In a welding gun, the upper end of a flexible copper conductor is pressed against the underside of a bus bar. Two M8 screws, 24 mm apart, come down through the bar and the conductor, and need something to pull against underneath. The conductor's end is a solid pad 44 mm wide, 40 long and 16 thick, and the screws reach 9 mm below it. Each is tightened to at least 9 kN. The joint carries 16 kA and warms and cools with every weld, so pressure must be even over the pad. Fitters tighten from above and can't hold a nut below. Moving screw heads pass 47 mm under the pad. Make 200 a year.

Two loose nuts would turn, and would press the soft copper only around the holes. A single threaded plate solves both: each screw keeps the plate from turning about the other.

It covers the whole pad, 40 × 44 mm, so 2 × 9 kN spreads to about 11 MPa. I make it 10 mm thick in S235. That takes all 9 mm of the screws' reach, more than one diameter of thread, and leaves the ends 1 mm inside, where nothing can catch them. It also keeps the plate stiff between the screws and out to its edges. The passing screw heads stay 37 mm away.

The blank is laser-cut with 3 mm corners, then drilled and tapped M8 right through, and zinc-plated. The current goes straight from pad to bar, so the plate needn't conduct and steel is enough.

The model, in FreeCAD:

```python
"""Shunt nut plate."""

import FreeCAD as App
import Part
from FreeCAD import Vector

HOLDER_HALF = 22
SHUNT_PITCH = 24
PRESSURE_L = 40
NUT_PLATE_T = 10
M8 = (8, 1.25, 6.8)


def both(half):
    return (-half, half)


SHUNT_PAIR = both(SHUNT_PITCH / 2)
half = HOLDER_HALF
pair = SHUNT_PAIR
thick = NUT_PLATE_T
d, pitch, tap_drill = M8

plate = Part.makeBox(PRESSURE_L, 2 * half, thick, Vector(-PRESSURE_L / 2, -half, 0))
corners = [e for e in plate.Edges if abs(e.BoundBox.ZLength - thick) < 1e-3]
plate = plate.makeFillet(3, corners)
for y in pair:
    plate = plate.cut(Part.makeCylinder(d / 2, thick, Vector(0, y, 0)))

result = plate
Part.show(result)
```
